When a stuffer's piston comes down on the meat, trapped air must escape through the piston, and the meat must not follow. This pin is the moving part of that valve. Heights are from the piston's flat underside.

- Piston: a recess 28 mm across and 3 mm deep, then a pocket 18 mm across up to 11 mm, then an 8.3 mm hole up to the boss's top at 16 mm.
- Four air holes of 2.5 mm leave the pocket's roof on a 7.4 mm radius.
- A spring 11 mm outside and 9.8 mm inside sits in the pocket and pushes the pin down, open.
- Travel is 2.5 mm. When shut, nothing may stand proud of the underside.
- A self-locking M6 nut, 7 mm high, on top limits the drop. It must be possible to tighten it against its own friction.
- Meat pressure up to 5.5 bar; food contact, salt, hot water.
- 4,000 a year.

The meat itself has to shut the valve, so the lower end is a disc that it can push: 24 mm across and 3 mm thick. It covers the 18 mm pocket with a 3 mm ring all round and, when shut, lies flush in the 3 mm recess. At 5.5 bar the disc takes 0.55 × π × 12² = 250 N, about 1.3 MPa on that ring.

The stem is 8 mm, 0.15 mm clear all round in its hole and loose inside the spring. It is 15.5 mm long to its shoulder: 16 for the boss, less 3 for the recess, plus 2.5 of travel. The nut stops on that shoulder, so the travel needs no setting. The M6 end is 9 mm long, with a relief at the shoulder.

A self-locking nut would only spin the pin, so the disc has a 1.5 mm slot for a screwdriver.

It is turned from 304 bar in one piece, with no joint to hold meat.

The model, in FreeCAD:

```python
"""Valve pin. Here z = 0 is the disc's upper face, which is 3 mm above the piston's underside when the valve is shut."""

import FreeCAD as App
import Part
from FreeCAD import Vector

VALVE_BOSS_H = 16
STEM_D = 8
DISC_D, DISC_T, VALVE_LIFT, VALVE_THREAD, VALVE_THREAD_L = 24, 3, 2.5, (6, 1), 9
DISC_SLOT = 1.5  # a screwdriver holds the pin while its self-locking nut is turned
STEM_L = VALVE_BOSS_H - DISC_T + VALVE_LIFT


def threaded_end(d, pitch, shoulder, tip):
    """The corners of a male thread, from the relief at its shoulder to the chamfer at its tip."""
    root, way = d / 2 - 0.7 * pitch, 1 if tip > shoulder else -1
    start = shoulder + way * 2 * pitch
    return [(root, shoulder), (root, start), (d / 2, start), (d / 2, tip - way * 0.7 * pitch), (root, tip)]


top = STEM_L + VALVE_THREAD_L
profile = [
    (0, -DISC_T), (DISC_D / 2, -DISC_T), (DISC_D / 2, 0), (STEM_D / 2, 0), (STEM_D / 2, STEM_L),
    *threaded_end(*VALVE_THREAD, STEM_L, top), (0, top), (0, -DISC_T),
]
pin = Part.Face(Part.makePolygon([Vector(r, 0, z) for r, z in profile])).revolve(Vector(0, 0, 0), Vector(0, 0, 1), 360)
underside = min(pin.Faces, key=lambda f: f.CenterOfMass.z)
pin = pin.makeFillet(1, underside.Edges)
slot = Part.makeBox(DISC_D + 2, DISC_SLOT, DISC_SLOT, Vector(-(DISC_D + 2) / 2, -DISC_SLOT / 2, -DISC_T))

result = pin.cut(slot)
Part.show(result)
```
